Four guides, one at each corner, hold a press's cast-iron slide upright and square with 0.05 to 0.10 mm of clearance while it moves at up to 0.25 m/s. From the slide's centre, with x to the side and y to the front or back, the slide's 45-degree way runs from x 176, y 99 to x 222, y 53, and beyond y 99 its side stays at x 176 out to y 128; the frame carries each guide on a block 610 mm tall, whose face lies at y 50 from x 226 to 305 and has four M24 threads at x 258, 56, 222, 388 and 554 mm above its foot, and M20 screws through the wall at x 305 push it inward, at y 80 in front and y 110 behind, while a crossbeam, 144 to 194 mm above the block's foot, limits the front ones to y 130 there. The slanting pitman pushes the slide forward or back with 45 kN, shared by two guides with at least 423 mm of way engaged, oil comes from above, the air is dusty, and we need 160 a year.

Each guide takes half of the 45 kN, and its 45-degree way turns that into 32 kN square to the face. On 62 x 423 mm this is 1.2 MPa, which oiled grey iron bears well. The gib is milled all over from continuous-cast bar, 123 x 78 mm in section, and the way is scraped to the slide.

The way also drives the gib outward with 22.5 kN, so the side screws back it up. Its four bolt holes are 28 mm for M24, and 4 mm stay free behind it. Moved 1.8 mm inward, it takes up 1.3 mm of wear; at 2 mm its inner face would touch the slide's side. As set, the clearance is 0.07 mm.

Both ends have an oil port and a thread for an eye bolt. One pattern, turned end for end, therefore fits all four corners, and the lower port is plugged. Two holes, 75 mm from the ends, meet a zigzag groove 1.5 mm deep; the upper one feeds it, and it spreads the oil across the way.

The part in CadQuery (millimetres):

```python
"""Gib. x starts at the bolts' line, 258 mm from the slide's centre, y at the slide's centre, and z at half the gib's height; GIB_LOW and GIB_ZS are heights above the floor."""

import math
import cadquery as cq

SIDES = (-1, 1)
PITCH = {4: 0.7, 5: 0.8, 6: 1, 8: 1.25, 10: 1.5, 12: 1.75, 16: 2, 20: 2.5, 24: 3}
OIL_PORT = 9.73
OIL_CORE = 8.8
OIL_THREAD = 10
EDGE_BREAK = 0.3  # of edges that a hand meets


def polar(r, angle, centre=(0, 0)):
    return centre[0] + r * math.cos(math.radians(angle)), centre[1] + r * math.sin(math.radians(angle))


PLATE_IN = 305
GIB_Y, GIB_LOW, GIB_L = 128, 1511, 610
SLIDE_HALF = 176
WAY_X = 222
WAY_Y = 53
GUIDE_Y = 50
GIB_GAP = 4
GIB_PLAY = 0.1
GIB_BOLT_X, GIB_ZS = 258, [GIB_LOW + 56 + k * 166 for k in range(4)]
GIB_OIL, GIB_EYE, GIB_HOLE = (232, 107), (280, 90), 28
GIB_FEED, GIB_GROOVE, GIB_ZIGZAG, GIB_LEGS = 75, (6, 1.5), 20, 6  # oil hole from the end; groove: width, depth
UP = (0, 0, 1)


def tap(end, point, d, depth, way):
    """A blind thread, drilled three pitches deeper."""
    thread = end.moveTo(*point).circle(d / 2).extrude(way * depth)
    core = end.moveTo(*point).circle((d - PITCH[d]) / 2).extrude(way * (depth + 3 * PITCH[d]))
    return thread.union(core)


GIB_FACE, GIB_WAY, GIB_BACK = SLIDE_HALF + 2 - GIB_BOLT_X, WAY_X + WAY_Y + GIB_PLAY - GIB_BOLT_X, PLATE_IN - GIB_GAP - GIB_BOLT_X
GIB_SECTION = [(GIB_FACE, GIB_Y), (GIB_FACE, GIB_WAY - GIB_FACE), (GIB_WAY - GUIDE_Y, GUIDE_Y), (GIB_BACK, GUIDE_Y), (GIB_BACK, GIB_Y)]
GIB_PORT = (GIB_OIL[0] - GIB_BOLT_X, GIB_OIL[1])
GIB_PORT_SUNK = (sum(GIB_PORT) - GIB_WAY) / math.sqrt(2)
GIB_PLANE = cq.Plane((*polar(GIB_PORT_SUNK, 225, GIB_PORT), 0), xDir=UP, normal=(-1, -1, 0))
GIB_FEEDS = [(s * (GIB_L / 2 - GIB_FEED), 0) for s in SIDES]
GIB_TRACK = [GIB_FEEDS[0], *((GIB_FEEDS[0][0] * (1 - (2 * k + 1) / GIB_LEGS), GIB_ZIGZAG * (-1) ** k) for k in range(GIB_LEGS)), GIB_FEEDS[1]]


def gib_groove():
    groove = cq.Sketch()
    for (x0, y0), (x1, y1) in zip(GIB_TRACK, GIB_TRACK[1:]):
        length, angle = math.hypot(x1 - x0, y1 - y0), math.degrees(math.atan2(y1 - y0, x1 - x0))
        groove = groove.push([((x0 + x1) / 2, (y0 + y1) / 2)]).slot(length, GIB_GROOVE[0], angle).reset()
    return groove.clean()


wide, deep = GIB_GROOVE
gib = (
    cq.Workplane("XY", origin=(0, 0, -GIB_L / 2))
    .polyline(GIB_SECTION)
    .close()
    .extrude(GIB_L)
    .faces(">Y")
    .edges("|Z")
    .chamfer(EDGE_BREAK)
)
gib = gib.cut(
    cq.Workplane("XZ", origin=(0, GIB_Y, 0))
    .pushPoints([(0, z - GIB_LOW - GIB_L / 2) for z in GIB_ZS])
    .circle(GIB_HOLE / 2)
    .extrude(GIB_Y)
)
for s in SIDES:  # an oil port and an eye bolt's thread at each end, so that one gib fits all four corners
    end = cq.Workplane("XY", origin=(0, 0, s * GIB_L / 2))
    gib = gib.cut(end.moveTo(*GIB_PORT).circle(OIL_PORT / 2).extrude(-s * OIL_THREAD))
    gib = gib.cut(end.moveTo(*GIB_PORT).circle(OIL_CORE / 2).extrude(-s * (GIB_FEED + 4)))
    gib = gib.cut(tap(end, (GIB_EYE[0] - GIB_BOLT_X, GIB_EYE[1]), 12, 22, -s))
gib = gib.cut(cq.Workplane(GIB_PLANE).pushPoints(GIB_FEEDS).circle((wide - 1) / 2).extrude(-GIB_PORT_SUNK))
gib = gib.cut(cq.Workplane(GIB_PLANE).placeSketch(gib_groove()).extrude(-deep))  # oil groove

result = gib
```
